Two wing nuts pull this jaw up against a cart handle to hold an umbrella holder in place. Nothing backs it between them, so it works as a beam.

From the centre of the jaw face: M6 bolts at 25 mm either side; the nuts bear on the back with feet 13 mm across, and their wings rise outward from the feet at 45 degrees as they turn. At the nuts the plate may be 9 mm thick at most. The handle, 19 to 28 mm round or up to 30 mm flat, pushes at the middle with 1,000 N.

It also holds a 26 × 16 mm rubber liner flush with the jaw face, 1 mm thick, its back on a 13.5 mm radius centred 11.3 mm in front of the face. The liner's four keys (9.3 × 2.8 mm, 3.5 mm behind the face) are centred at ±7.5 mm along and ±3.75 mm across.

50,000 a year; it gets wet.

Half the load on a 25 mm lever makes 12.5 N m at the middle. A flat 8 mm plate has only 5.8 mm left behind the seat; even solid, that is 112 mm³ and 112 MPa, about the breaking stress of damp PA6-GF30. Thickening the whole plate would use up bolt length at the nuts.

So the back swells only between them. A belly of 38 mm radius adds 4.5 mm at the centre and runs out 17.9 mm from it, just short of the nuts' feet and under their wings. The middle is then 10.3 mm deep, about 260 mm³ after slots and rounded edges: 48 MPa.

It is injection moulded with a straight pull. A solid belly would be thick, so two slots, 2.5 mm wide and 8 mm deep from the jaw face, core it. The liner's keys press into the same slots, whose first 4 mm have no draft. The rest of the jaw's side is hollowed 4 mm deep between walls, ribs and bolt bosses.

The part in FreeCAD (millimetres):

```python
"""Lower clamp plate, which spans from nut to nut.

It is drawn upside down: the jaw face lies on z = 0, centred on the origin, and the back points to +Z.
"""

import math

import FreeCAD as App
import Part
from FreeCAD import Vector

DRAFT = 1
STEEP_DRAFT = 3
RIB = 2
EDGE_R, ROOT_R, BREAK_R = 1, 0.8, 0.5
M6_CLEAR = 6.6
BOLT_SPACING = 50
BAR_L = 70
PLATE_W, PLATE_CORNER, RECESS_W, RECESS_DEPTH = 20, 1.5, 34, 1
PLATE_T, RECESS_SEAT = 8, 2.2
PLATE_WALL, PLATE_HOLLOW, SEAT_PAD = 3.5, 4, 28  # cored from the jaw's side, beside a pad for the liner
BELLY_H, BELLY_W, BELLY_R, BELLY_EDGE_R = 4.5, 18.5, 38, 5
LINER_T = RECESS_DEPTH
KEY_L, KEY_W, KEY_PITCH, KEY_ROWS = 9, 2.5, 15, 7.5  # two slots core the pad and take the liner's four keys
BELLY_CORE = 4
HANDLE_D = 25  # a round cart handle of this size fills the lined seat; the rubber gives to those of 19 to 28
SEAT_R, SEAT_BLEND_R = HANDLE_D / 2 + LINER_T, 9.5

ORIGIN = Vector(0, 0, 0)
X_AXIS, Y_AXIS, Z_AXIS = Vector(1, 0, 0), Vector(0, 1, 0), Vector(0, 0, 1)


def jaw_opening(width, depth, seat_depth):
    """A flat recess for flat handles, with a round seat in its middle."""
    top = width / 2 - depth * math.tan(math.radians(STEEP_DRAFT))
    seat_z = seat_depth - SEAT_R
    # the blends touch the flat at blend_x, and the seat at (touch_x, touch_z)
    reach = SEAT_R + SEAT_BLEND_R
    rise = depth + SEAT_BLEND_R - seat_z
    blend_x = math.sqrt(reach**2 - rise**2)
    touch_x = blend_x * SEAT_R / reach
    touch_z = seat_z + rise * SEAT_R / reach
    # the middle of each blend
    half_angle = math.asin(blend_x / reach) / 2
    mid_x = blend_x - SEAT_BLEND_R * math.sin(half_angle)
    mid_z = depth + SEAT_BLEND_R * (1 - math.cos(half_angle))

    def point(x, z):
        return Vector(x, -PLATE_W, z)

    curves = [
        Part.LineSegment(point(-width / 2, 0), point(-top, depth)),
        Part.LineSegment(point(-top, depth), point(-blend_x, depth)),
        Part.Arc(point(-blend_x, depth), point(-mid_x, mid_z), point(-touch_x, touch_z)),
        Part.Arc(point(-touch_x, touch_z), point(0, seat_depth), point(touch_x, touch_z)),
        Part.Arc(point(touch_x, touch_z), point(mid_x, mid_z), point(blend_x, depth)),
        Part.LineSegment(point(blend_x, depth), point(top, depth)),
        Part.LineSegment(point(top, depth), point(width / 2, 0)),
        Part.LineSegment(point(width / 2, 0), point(-width / 2, 0)),
    ]
    profile = Part.Face(Part.Wire([curve.toShape() for curve in curves]))
    return profile.extrude(Vector(0, 2 * PLATE_W, 0))


def drafted_block(length, width, height, x_draft=DRAFT, y_draft=DRAFT):
    """A block on z = 0 that narrows upwards."""
    x, y = length / 2, width / 2
    top_x = x - height * math.tan(math.radians(x_draft))
    top_y = y - height * math.tan(math.radians(y_draft))
    block = Part.makeWedge(-x, 0, -y, -top_y, -top_x, x, height, y, top_y, top_x)
    block.rotate(ORIGIN, X_AXIS, 90)
    return block


def drafted_corner(radius, height, x, y, start, angle):
    """A sector of a cone that narrows upwards."""
    top_radius = radius - height * math.tan(math.radians(DRAFT))
    corner = Part.makeCone(radius, top_radius, height, ORIGIN, Z_AXIS, angle)
    corner.rotate(ORIGIN, Z_AXIS, start)
    corner.translate(Vector(x, y, 0))
    return corner


def rounded_block(length, width, radius, height):
    x, y = length / 2 - radius, width / 2 - radius
    along = drafted_block(length, 2 * y, height, y_draft=0)
    across = drafted_block(2 * x, width, height, x_draft=0)
    corners = [
        drafted_corner(radius, height, x, y, 0, 90),
        drafted_corner(radius, height, -x, y, 90, 90),
        drafted_corner(radius, height, -x, -y, 180, 90),
        drafted_corner(radius, height, x, -y, 270, 90),
    ]
    return along.multiFuse([across] + corners).removeSplitter().Solids[0]


def fillet_top(solid, radius):
    top = max(solid.Faces, key=lambda face: face.CenterOfMass.z)
    return solid.makeFillet(radius, top.Edges)


def make_clamp_plate():
    plate = fillet_top(rounded_block(BAR_L, PLATE_W, PLATE_CORNER, PLATE_T), BREAK_R)
    # hollow, with ribs, the liner's pad and a boss round each bolt
    hollow = fillet_top(
        rounded_block(BAR_L - 2 * PLATE_WALL, PLATE_W - 2 * PLATE_WALL, EDGE_R, PLATE_HOLLOW),
        ROOT_R,
    )
    bolts = (-BOLT_SPACING / 2, BOLT_SPACING / 2)
    ribs = [
        drafted_block(BAR_L - PLATE_WALL, RIB, PLATE_HOLLOW),
        drafted_block(SEAT_PAD, PLATE_W - PLATE_WALL, PLATE_HOLLOW),
    ]
    for x in bolts:
        rib = drafted_block(RIB, PLATE_W - PLATE_WALL, PLATE_HOLLOW)
        rib.translate(Vector(x, 0, 0))
        ribs.append(rib)
    for rib in ribs:
        # they stand on the hollow's ceiling and narrow towards the jaw
        rib.rotate(ORIGIN, X_AXIS, 180)
        rib.translate(Vector(0, 0, PLATE_HOLLOW))
    boss_r = M6_CLEAR / 2 + RIB
    boss_end_r = boss_r - PLATE_HOLLOW * math.tan(math.radians(DRAFT))
    bosses = [Part.makeCone(boss_end_r, boss_r, PLATE_HOLLOW, Vector(x, 0, 0)) for x in bolts]
    plate = plate.cut(hollow).multiFuse(ribs + bosses).removeSplitter()
    # handle recess and bolt holes
    plate = plate.cut(jaw_opening(RECESS_W, RECESS_DEPTH, RECESS_SEAT))
    for x in bolts:
        plate = plate.cut(Part.makeCylinder(M6_CLEAR / 2, PLATE_T + 2, Vector(x, 0, -1)))
    return plate


belly = Part.makeCylinder(
    BELLY_R, BELLY_W, Vector(0, -BELLY_W / 2, PLATE_T + BELLY_H - BELLY_R), Y_AXIS
)
belly = belly.makeFillet(
    BELLY_EDGE_R, [edge for edge in belly.Edges if isinstance(edge.Curve, Part.Circle)]
)
belly = belly.common(
    Part.makeBox(BAR_L, PLATE_W, 2 * BELLY_H, Vector(-BAR_L / 2, -PLATE_W / 2, PLATE_T))
)
plate = make_clamp_plate().fuse(belly).removeSplitter()

# the keys' pockets run together and go deeper, to core the belly
slot_r = KEY_W / 2
slot_x = (KEY_PITCH + KEY_L) / 2 - slot_r
outline = Part.Wire([
    Part.LineSegment(Vector(-slot_x, -slot_r, 0), Vector(slot_x, -slot_r, 0)).toShape(),
    Part.Arc(
        Vector(slot_x, -slot_r, 0), Vector(slot_x + slot_r, 0, 0), Vector(slot_x, slot_r, 0)
    ).toShape(),
    Part.LineSegment(Vector(slot_x, slot_r, 0), Vector(-slot_x, slot_r, 0)).toShape(),
    Part.Arc(
        Vector(-slot_x, slot_r, 0), Vector(-slot_x - slot_r, 0, 0), Vector(-slot_x, -slot_r, 0)
    ).toShape(),
])
pocket = Part.Face(outline).extrude(Vector(0, 0, PLATE_HOLLOW))
core = drafted_block(2 * slot_x, KEY_W, BELLY_CORE, x_draft=0).multiFuse([
    drafted_corner(slot_r, BELLY_CORE, slot_x, 0, -90, 180),
    drafted_corner(slot_r, BELLY_CORE, -slot_x, 0, 90, 180),
])
core = fillet_top(core.removeSplitter().Solids[0], ROOT_R)

rows = (-KEY_ROWS / 2, KEY_ROWS / 2)
for y in rows:
    plate = plate.cut(pocket.translated(Vector(0, y, 0)))
for y in rows:
    plate = plate.cut(core.translated(Vector(0, y, PLATE_HOLLOW)))

result = plate.removeSplitter()
Part.show(result)
```
